The curved tube in a pressure gauge straightens slightly under pressure. This part closes its free end and passes the movement to a link.

- Heights are from the outside of the case's back, which is 0.5 mm thick.
- The 316L tube is flattened to 7 x 2.2 mm outside, with corners of 1.05 mm. It is centred at 5.5 mm and ends in a straight piece 1.5 mm long. Its wall is 0.1 or 0.2 mm.
- The link turns on an M1.6 shoulder screw that seats at 14 mm. Its axis is 2 mm beyond the end of the tube's curve.
- A stop, 1 mm thick and at 11 to 12 mm, catches this part's outer corner with up to 40 N.
- The joint to the tube holds gas from vacuum to 11 bar for good.
- 1,600 a year.

A permanent gas-tight joint to such a thin tube means a weld, so the part is 316L like the tube. It is a length of drawn 4 mm square bar, sawn, faced, tapped and pocketed. The drawn sides need no facing, which saves work at 1,600 a year.

The tube's straight end stands in a pocket 1.5 mm deep, only 0.05 mm larger than the tube overall. It locates the tube and leaves a close seam for the laser. Beside the pocket 0.9 mm of wall remains.

The block reaches from 1.1 to 14 mm. Below, it clears the case's floor by 0.6 mm; above, it gives the shoulder screw its seat. The M1.6 thread is 3.2 mm deep, and its core hole ends about 0.8 mm above the pocket, so it can't open a leak.

The same square section passes the stop's height and offers it a firm corner.

The part in build123d (millimetres):

```python
"""Bourdon tip. Closes the tube, and carries the link's screw."""

import math
from types import SimpleNamespace as Sizes
from build123d import *

GAUGE_BLOCK = Sizes(left=-9, right=7, top=9, bottom=-15, arm=6, arm_root=-16.5, arm_end=-23, h=10, boss=12, boss_l=7, bore=3,
                    passage=2, feed=1.2, plug_l=2, tapped=4)
BOURDON = Sizes(r=19, w=7, t=2.2, corner=1.05, leg=1.5, arc=250, pivot=168, z=5.5, x=-GAUGE_BLOCK.arm / 2)
TIP = Sizes(w=4, l=4, foot=1.1, tapped=3.2)
SECTOR = Sizes(bearing=-70, turn=100, tail=3.8, tail_turn=-130, span=0.5, z=13, t=1, hub=5, seat=1.5, collar=3, waist=11.8,
               waist_turn=15)
LINK_SCREW = Sizes(head=3.5, head_t=0.8, shoulder=2.45, thread=1.6, pitch=0.35, blank=1.37, neck=1.15, l=3.3, slot=0.4, nut=1.3)
PLAY = 0.1
COARSE = {1.6: 0.35, 2: 0.4, 4: 0.7, 5: 0.8, 6: 1}  # pitch by screw size
DRILL_SLOPE = math.tan(math.radians(20))  # of a 140 degree point
UPWARD = (Align.CENTER, Align.CENTER, Align.MIN)


def outline(plane, *points):
    """A closed outline. (u, v, r) rounds that corner; (u, v, um, vm) is reached by an arc through (um, vm)."""
    with BuildSketch(plane) as sketch:
        with BuildLine():
            for a, b in zip(points, points[1:] + points[:1]):
                if len(b) == 4:
                    ThreePointArc(a[:2], b[2:], b[:2])
                elif math.dist(a[:2], b[:2]) > 1e-6:
                    Line(a[:2], b[:2])
        make_face()
        for u, v, r in (p for p in points if len(p) == 3):
            fillet(sketch.vertices().sort_by_distance((u, v, 0))[0], r)
    return sketch.sketch


def section(*points):
    """The half section of a piece that is turned about Z, as (radius, z)."""
    return outline(Plane.XZ, *points)


def steps(*rows):
    """Section points of diameters in a row, each given as (diameter, from, to)."""
    return [(d / 2, z) for d, *ends in rows for z in ends]


def core(d, pitch):
    """The tap drill."""
    return round(20 * (d - pitch)) / 20


def drilling(plane, d, depth, at=(0, 0)):
    """The room that a drill leaves under a plane, to the depth of its full diameter."""
    with BuildPart() as room:
        revolve(section((0, 0), *steps((d, 0, -depth)), (0, -depth - DRILL_SLOPE * d / 2)), Axis.Z)
    return plane * Pos(*at) * room.part


def tapped_holes(plane, d, depth, *places):
    """Blind holes under a plane, threaded to that depth and drilled two pitches deeper."""
    pitch = COARSE[d]
    with BuildPart() as room:
        add(drilling(Plane.XY, core(d, pitch), depth + 2 * pitch))
        extrude(discs(Plane.XY, d), -depth)
    return [plane * Pos(*at) * room.part for at in places]


def discs(plane, d, *places):
    with BuildSketch(plane) as sketch:
        with Locations(*(places or [(0, 0)])):
            Circle(d / 2)
    return sketch.sketch


def level(z):
    return Plane.XY.offset(z)


def tube_section(plane, shift=0):
    """The outside of the Bourdon tube, or a line so far outside it."""
    b = BOURDON
    with BuildSketch(plane) as sketch:
        RectangleRounded(b.t + 2 * shift, b.w + 2 * shift, b.corner + shift)
    return sketch.sketch


top = SECTOR.z + SECTOR.t
with BuildPart() as part:
    with Locations((0, 0, TIP.foot)):
        Box(TIP.w, TIP.l, top - TIP.foot, align=UPWARD)
    extrude(tube_section(Plane((0, TIP.l / 2, BOURDON.z), (1, 0, 0), (0, -1, 0)), PLAY / 4), BOURDON.leg, mode=Mode.SUBTRACT)
    add(tapped_holes(level(top), LINK_SCREW.thread, TIP.tapped, (0, 0)), mode=Mode.SUBTRACT)

result = part.part
```
